We need a spring that swings a small hinged flap out of a robot's back and lays it on a charging pad. The flap turns on a 2 mm pin, and the spring sits round that pin in a gap 4.6 mm wide. It pushes between the cover and the flap, on floors 1.5 mm from the pin's axis. With the flap fully out it should press with about 0.15 N at 22.7 mm from the hinge; folded in by 24 degrees, it should stay under 0.25 N. It folds at every fall of the robot, indoors, and 20 are made a year.

At 22.7 mm, 0.15 N is 3.4 N mm with the flap out, and 0.25 N allows 5.7 N mm with it folded. So the moment may rise by only 2.3 N mm over 24 degrees, which asks for a soft spring with a good preload.

I coil it from 0.4 mm stainless spring wire. Fitted, with the flap out, it has a mean diameter of 2.6 mm and about 6.4 turns. That gives some 4.3 N mm per radian. Wound short by 45 degrees, it starts at 3.4 and ends at 5.2 N mm. The program draws it as fitted, with its legs 24 degrees apart; a spring made to that shape would not press at all with the flap out. It must be made with its legs 69 degrees apart when free, with 6.3 turns at a mean diameter of 2.65 mm. The bending stress is then 32 × 5.2 / (π × 0.4³), about 830 MPa, moderate for this wire.

It winds tighter as the flap folds, but the bore only shrinks from 2.2 to about 2.17 mm and stays free on the pin. The coil is 3.3 mm long, which leaves room in the gap. Two straight 6 mm legs lie along the floors.

The part in CadQuery (millimetres):

```python
"""Flap spring. A torsion spring that winds tighter as the flap folds.
Drawn as fitted, with the flap out and 45 degrees of preload; free, its legs stand 69 degrees apart, not 24."""

import math

import cadquery as cq

FLAP_SWING = 24
TORSION_WIRE = 0.4
TORSION_R = 1.3
TORSION_PITCH = 0.45
TORSION_TURNS = 6
TORSION_LEG = 6
TORSION_ANGLE = 360 * TORSION_TURNS + 180 - FLAP_SWING


def torsion_tips():
    """The ends of the flap spring's legs: the one on the cover, then the one on the flap."""
    rise = TORSION_PITCH * TORSION_ANGLE / 360
    c, s = math.cos(math.radians(TORSION_ANGLE)), math.sin(math.radians(TORSION_ANGLE))
    return (
        cq.Vector(TORSION_R, -TORSION_LEG, -rise / 2),
        cq.Vector(TORSION_R * c - TORSION_LEG * s, TORSION_R * s + TORSION_LEG * c, rise / 2),
    )


start, end = torsion_tips()
coil = cq.Wire.makeHelix(TORSION_PITCH, end.z - start.z, TORSION_R, center=cq.Vector(0, 0, start.z))
section = cq.Plane(origin=(TORSION_R, 0, start.z), normal=(0, 2 * math.pi * TORSION_R, TORSION_PITCH))
spring = cq.Workplane(section).circle(TORSION_WIRE / 2).sweep(cq.Workplane(obj=coil), isFrenet=True)
for face in spring.faces("%PLANE").vals():
    tip = min((start, end), key=lambda v: abs(v.z - face.Center().z))
    leg = cq.Solid.extrudeLinear(face, (tip - face.Center()).normalized() * TORSION_LEG)
    spring = spring.union(cq.Workplane(obj=leg))

result = spring
```
